Two conductors per drone, 600 a year, carry the battery's current from its socket to the power board.

Take the board terminal's M8 bolt as datum and measure toward the socket. The terminal is a block 13 mm square. At 38 to 46 mm the conductor passes a wall through a rubber bush with a round 17 mm bore. From 55 to 71 mm lies the socket's spring clip, which takes a flat blade 4 mm thick and up to 16.4 mm wide. Terminal face and clip are at the same height. The conductor is pushed through bush and clip first and then bolted down, by feel, in a narrow bay.

It carries 210 A in hover, 300 A at most for longer, and 550 A for some seconds, at up to 60.9 V. The bay is closed but can be damp. Heat is unwelcome, as plastic is close by.

Clip and terminal are in line, so a straight flat bar does it, with no bend. I make it 16 x 4 mm, as wide as the clip lets in. Its diagonal of 16.5 mm just passes the 17 mm bush.

Copper of 64 mm² carries 300 A at 4.7 A/mm². Over 70 mm its resistance is about 19 µΩ, so it makes 0.8 W at 210 A and 1.7 W at 300 A. That is little, but the bar is small too: its 32 cm² shed about 1 W for every 35 K to still air, so by its own heat alone it would settle some 30 K above the bay's air in hover, and 60 K if 300 A went on. The socket's glass-filled nylon and the rubber bush bear that; softer plastic must not touch the bar. The clip and the bolted joint add heat of their own, as much again if they have 19 µΩ between them. So check on the first pair, with 300 A flowing until the bar gets no warmer, that nylon and bush stay within their makers' limits.

The bar reaches 70 mm from the bolt's centre, 1 mm short of the clip's end, so it goes in nearly full depth without jamming before the bolt hole lines up. That hole is 8.5 mm. The corners are cut off by 2 mm to find bush and clip by feel. It is laser-cut from plate, tumbled to take off sharp edges that would cut the bush, and tinned against damp.

The model, in build123d:

```python
"""Bus bar. Pushed through the bulkhead into a clip of the battery socket, and bolted to the power board; origin at the bolt."""

from build123d import *

FRONT, REAR = -1, 1
LEFT, RIGHT = -1, 1
ARMS = [(FRONT, RIGHT), (REAR, RIGHT), (REAR, LEFT), (FRONT, LEFT)]  # clockwise from the nose
ARM_NAMES = ["front right", "rear right", "rear left", "front left"]
BOARD_T = 2
POWER_BOARD_AT = (316, 0, 443)
BULLET_X, BULLET_PITCH, LATCHED_X = -9, 16, 19.5  # these and the next line place the board's other plugs, which the bar doesn't use
MOTOR_PORT_Y, SIGNAL_PORT_Y, NOZZLE_PORT_Y, TRUNK_PORT_Y = {FRONT: 42, REAR: 74}, {FRONT: 39, REAR: 53}, 68, 85
POWER_PORTS = {"plus": (8, -22), "minus": (8, 22), "radar": (-14, -6), "battery": (-14, 6), "trunk": (LATCHED_X, -TRUNK_PORT_Y), "tank": (LATCHED_X, TRUNK_PORT_Y),
               **{f"{name} {what}": (x, side * y) for name, (end, side) in zip(ARM_NAMES, ARMS)
                  for what, x, y in (("plus", BULLET_X, MOTOR_PORT_Y[end]), ("minus", BULLET_X, MOTOR_PORT_Y[end] + BULLET_PITCH), ("signal", LATCHED_X, SIGNAL_PORT_Y[end]))},
               **{f"{name} nozzle": (LATCHED_X, side * NOZZLE_PORT_Y) for name, (end, side) in zip(ARM_NAMES, ARMS) if end == REAR}}
BUS_W = 16
BUS_T = 4
BUS_FROM = 254
CLEAR = {3: 3.4, 4: 4.5, 5: 5.5, 6: 6.6, 8: 8.5}
TERMINALS = [Pos(POWER_BOARD_AT) * Pos(*POWER_PORTS[pole], BOARD_T) for pole in ("plus", "minus")]

tip = BUS_FROM - TERMINALS[0].position.X
with BuildPart() as part:
    with BuildSketch() as plan:
        with Locations((tip, 0)):
            Rectangle(BUS_W / 2 - tip, BUS_W, align=(Align.MIN, Align.CENTER))
        chamfer(plan.vertices(), 2)
        Circle(CLEAR[8] / 2, mode=Mode.SUBTRACT)
    extrude(amount=BUS_T)

result = part.part
```
